We need the cover for the blind end of a 125 mm bore air cylinder. Measure everything from the tube's end. The cover goes into a 128 mm seat with a step 20 mm in, and a retaining ring holds it, with the ring's inner face at 10 mm. A 7 mm air port enters through the wall at 24 mm and must stay open when the piston is parked. The piston, 124.4 mm across, parks with its face at 25 mm on a rubber ring 76 x 50 x 3 mm that is glued to your cover. Pressure reaches 0.66 MPa, and the piston can land with 7,430 N. The joint to the seat has to be airtight. Dry factory air, 400 a year.

Pressure over the 128 mm seat gives 0.66 x 12,868 = 8,490 N. Taken as a flat plate 9.8 mm thick and simply supported at its edge, the disc sees about 35 MPa. The piston's landing is less, 7,430 N, but it presses nearer the middle, on the rubber's mean diameter of 63 mm, and gives about 44 MPa in the same plate, so that sizes the disc. Free-cutting steel carries that easily and turns quickly from a sawn slug. Nickel, 8 µm, keeps rust off.

The rim is 127.9 mm across and has 0.2 mm of end play between ring and step. Its groove has a 124 mm root and is 3.4 mm wide. A 2.5 mm O-ring has 2 mm of radial room there, a 20% squeeze.

A 78 mm hub, 12 mm from the outer face, brings the rubber's face to 25 mm. Being narrower than the bore, it leaves a ring-shaped space 5.2 mm high under the parked piston, and the port opens into it. A 49.9 mm spigot centres the rubber. It is only 1 mm high, so 2 mm of rubber stands above it.

The part in FreeCAD (millimetres):

```python
"""Head cover, with its outer face as z = 0, which lies 10 mm inside the tube's end; z points into the cylinder."""

import FreeCAD as App
import Part
from FreeCAD import Vector

LEAD_IN, SMALL_LEAD_IN = 0.5, 0.3
SEAT_D = 128
COVER_D = SEAT_D - 0.1
COVER_T = 9.8
GASKET_ID = SEAT_D - 4
GASKET_GROOVE_W = 3.4
HUB_D = 78
BUMPER_ID = 50
BUMPER_SPIGOT = 1
HEAD_HUB_H = 12  # from the cover's outer face


def half_section(points):
    """The half section of a round piece, from (diameter, z) corners."""
    corners = [Vector(d / 2, 0, z) for d, z in points]
    return Part.Face(Part.makePolygon(corners + corners[:1]))


def band(inner, outer, z, width):
    """The half section of a plain ring or groove."""
    return half_section([(inner, z), (outer, z), (outer, z + width), (inner, z + width)])


def cover_rim():
    """The cover's rim, from the outer face inward."""
    return [(COVER_D - 2 * SMALL_LEAD_IN, 0), (COVER_D, SMALL_LEAD_IN), (COVER_D, COVER_T - SMALL_LEAD_IN), (COVER_D - 2 * SMALL_LEAD_IN, COVER_T)]


def cover_hub(height):
    """The inner side of a cover: a hub with a spigot for the bumper."""
    end = height + BUMPER_SPIGOT
    return [(HUB_D, COVER_T), (HUB_D, height - LEAD_IN), (HUB_D - 2 * LEAD_IN, height), (BUMPER_ID - 0.1, height), (BUMPER_ID - 0.1, end - SMALL_LEAD_IN), (BUMPER_ID - 0.1 - 2 * SMALL_LEAD_IN, end)]


GASKET_GROOVE = (GASKET_ID, (COVER_T - GASKET_GROOVE_W) / 2, GASKET_GROOVE_W)

section = half_section([(0, 0), *cover_rim(), *cover_hub(HEAD_HUB_H), (0, HEAD_HUB_H + BUMPER_SPIGOT)])
cover = section.revolve(Vector(0, 0, 0), Vector(0, 0, 1), 360)
groove = band(GASKET_ID, SEAT_D, *GASKET_GROOVE[1:]).revolve(Vector(0, 0, 0), Vector(0, 0, 1), 360)
cover = cover.cut(groove)

result = cover
Part.show(result)
```
